A robot mower's deck hangs from a bracket at its rear whenever it is lifted, and two of these ribs, 6,000 a year, stiffen its welded aluminium pan against that. With x from the robot's rear and z from the ground, each runs lengthwise at 72 mm from the middle, under a plate with its underside at z 146 and between skirts with inner faces at x 698 and 1168, whose bends have an inside radius of 5 mm. The bracket ends at x 779, where the 22 kg deck makes a bending moment of 39 N m for the pair; below, a moving blade guard rises to z 121, and wet grass is thrown about.

Since it is welded to an aluminium pan, the rib is aluminium too: 5052, which welds well and stands wet grass. A flange along its lower edge would make it stiffer for its weight, but a flat laser-cut strip on edge is strong enough and needs no bend.

Its height is set from below. At 23 mm its lower edge lies at z 123, 2 mm above the guard's highest position. With 6 mm of thickness the section modulus is 6 × 23² / 6 = 529 mm³. Half of 39 N m then gives 37 MPa in the rib alone, against about 70 MPa of yield beside a weld. The pan above works with it, which is the reserve for jolts.

The strip reaches from skirt to skirt, so it can be welded at both ends as well. The room between them is 470 mm, but a folded skirt can easily stand half a millimetre too far in, so a rib of exactly that length would jam in many pans. It is therefore 469 mm long, with 0.5 mm of play at each end; the welds bridge that gap. Its two upper corners are cut off by 5 mm, which clears the inside of the pan's bends.

The model, in FreeCAD:

```python
"""Pan rib. Drawn in x and z; it carries the lifted deck's weight back to the bracket."""

import FreeCAD as App
import Part
from FreeCAD import Vector

PAN_Z, PAN_T = 150, 4  # the deck's frame is aluminium, so that the lifted deck doesn't tip the robot forward
ALLOY_BEND = {2: 2.5, 4: 5, 5: 6.5}  # its inside bend radius, by thickness

PAN_PLAN = [(694, 229, 0), (745, 280, 0), (1055, 280, 0), (1172, 160, 0)]
RIB_H = 23
RIB_T = 6
RIB_PLAY = 0.5  # at each end, for the scatter of the pan's bends; the welds bridge it

rear, front, top, relief = PAN_PLAN[0][0] + PAN_T + RIB_PLAY, PAN_PLAN[-1][0] - PAN_T - RIB_PLAY, PAN_Z - PAN_T, ALLOY_BEND[PAN_T]
outline = Part.makePolygon([
    Vector(rear, top - RIB_H, 0),
    Vector(front, top - RIB_H, 0),
    Vector(front, top - relief, 0),
    Vector(front - relief, top, 0),
    Vector(rear + relief, top, 0),
    Vector(rear, top - relief, 0),
    Vector(rear, top - RIB_H, 0),
])
rib = Part.Face(outline).extrude(Vector(0, 0, RIB_T))

result = rib
Part.show(result)
```
